Please design the panel that closes the back of our bench robot's steel base and carries its connections. Seen from behind, with x from the middle and heights from the bench, it fixes to M4 nuts at x ±111, heights 25.5, 120.5 and 215.5. The base is 250 wide, and the panel's room runs from height 8 to 233.

It carries:
- arm connector (−72, 172): opening 35 × 65, M4 on 32 × 83
- circuit board inside (20, 187): M3 on 95 × 53, 8 mm clear (10 mm standoffs, sheet included)
- earth bar inside (90, 186): two M4, 56 apart upright
- mains inlet (75, 118): opening 27.5 × 47.5, M3 40 apart
- 60 mm fan inside (70, 50): 5.5 mm self-tapping screws through the panel into its frame, on 50 × 50, duct 57
- air valve: M3 at (−42, 71) and (−26, 71)
- M16 entries (12, 135) and (−85, 35); M24 socket (3, 42)

Bar and arm connector need a sound earth. 30 a year.

Everything here is a hole in a flat sheet, so I laser-cut it from 2 mm DC01 steel and powder coat it. At 30 a year that needs no tooling, and a late change of connector is only a new cutting file.

The blank is 245 × 224 mm. That leaves 2.5 mm at each side and 0.5 mm above and below, so it drops in without rubbing.

Board and earth bar sit inside, where I don't want loose screws through the panel. They get pressed-in standoffs and studs, in 4.2 and 4 mm holes. The coating is masked under the bar and the arm connector, because paint would break the earth path.

For the fan I cut seven slots, 4 mm wide at 7 mm pitch, instead of one round opening. They follow the 57 mm duct, from 57 mm long in the middle to 39 mm at the edge, and the 3 mm bars between them keep fingers off the blades.

The model, in CadQuery:

```python
"""Rear panel."""

import math
import cadquery as cq


def corners(x, y, about=(0, 0)):
    return [(about[0] + i * x, about[1] + j * y) for i, j in ((-1, -1), (1, -1), (1, 1), (-1, 1))]


def moved(points, by):
    return [(x + by[0], y + by[1]) for x, y in points]


CLEAR = {3: 3.4, 4: 4.5, 5: 5.5, 6: 6.6, 8: 9}
CLINCH_HOLE = {3: 4.2, 4: 5.4}
STUD_HOLE = 4
BASE_W = 250
BASE_H = 233
BASE_PLATE = 8
WALL = 2.5
WALL_H = BASE_H - BASE_PLATE
PANEL_T = 2
PANEL_SCREWS = [(x, BASE_PLATE + WALL_H / 2 + z) for x in (-111, 111) for z in (-95, 0, 95)]
PANEL_ARM, PANEL_BOARD, PANEL_EARTH, PANEL_INLET = (-72, 172), (20, 187), (90, 186), (75, 118)
PANEL_FAN, PANEL_VALVE, PANEL_LEAD, PANEL_SOCKET, PANEL_GUARD = (70, 50), (-34, 80), (12, 135), (3, 42), (-85, 35)
GRILLE_W, GRILLE_PITCH = 4, 7
SOCKET_HOLE, SMALL_GLAND_HOLE = 24.2, 16.2
ARM_CUT = (35, 65)
ARM_SCREWS = corners(16, 41.5)
BOARD_HOLES = corners(47.5, 26.5)
BAR_STUDS = [(0, -28), (0, 28)]
INLET_CUT_W = 27.5  # cut-out width
INLET_CUT_H = 47.5  # cut-out height
INLET_SCREWS = [-20, 20]  # screws from the middle, along x
VALVE_HX = 8  # mounting holes, each side of the middle
VALVE_HY = -9.0  # mounting holes, from the spool's axis towards the outlets; negative towards the supply
FAN_P = 50  # pitch of the four screw holes
FAN_BORE = 57  # air duct's inner diameter
FAN_SCREWS = corners(FAN_P / 2, FAN_P / 2, PANEL_FAN)
INLET_HOLES = moved([(x, 0) for x in INLET_SCREWS], PANEL_INLET)
VALVE_HOLES = moved([(x, VALVE_HY) for x in (-VALVE_HX, VALVE_HX)], PANEL_VALVE)


def rounded_plate(at, w, h, r):
    return cq.Workplane("XY").pushPoints([at]).rect(w, h).extrude(PANEL_T).edges("|Z").fillet(r)


panel = rounded_plate((0, BASE_PLATE + WALL_H / 2), BASE_W - 2 * WALL, WALL_H - 1, 2)
for at, d in (
    (PANEL_SCREWS + moved(ARM_SCREWS, PANEL_ARM), CLEAR[4]),
    (FAN_SCREWS, 6),
    (INLET_HOLES + VALVE_HOLES, CLEAR[3]),
    ([PANEL_SOCKET], SOCKET_HOLE),
    ([PANEL_LEAD, PANEL_GUARD], SMALL_GLAND_HOLE),
    (moved(BOARD_HOLES, PANEL_BOARD), CLINCH_HOLE[3]),
    (moved(BAR_STUDS, PANEL_EARTH), STUD_HOLE),
):
    panel = panel.cut(cq.Workplane("XY").pushPoints(at).circle(d / 2).extrude(PANEL_T))

panel = panel.cut(rounded_plate(PANEL_ARM, *ARM_CUT, 2))
panel = panel.cut(rounded_plate(PANEL_INLET, INLET_CUT_W, INLET_CUT_H, 1))

for row in range(-3, 4):  # the fan's grille
    length = round(2 * math.sqrt((FAN_BORE / 2) ** 2 - (row * GRILLE_PITCH) ** 2))
    panel = panel.cut(
        cq.Workplane("XY")
        .pushPoints([(PANEL_FAN[0], PANEL_FAN[1] + row * GRILLE_PITCH)])
        .slot2D(length, GRILLE_W)
        .extrude(PANEL_T)
    )

result = panel
```
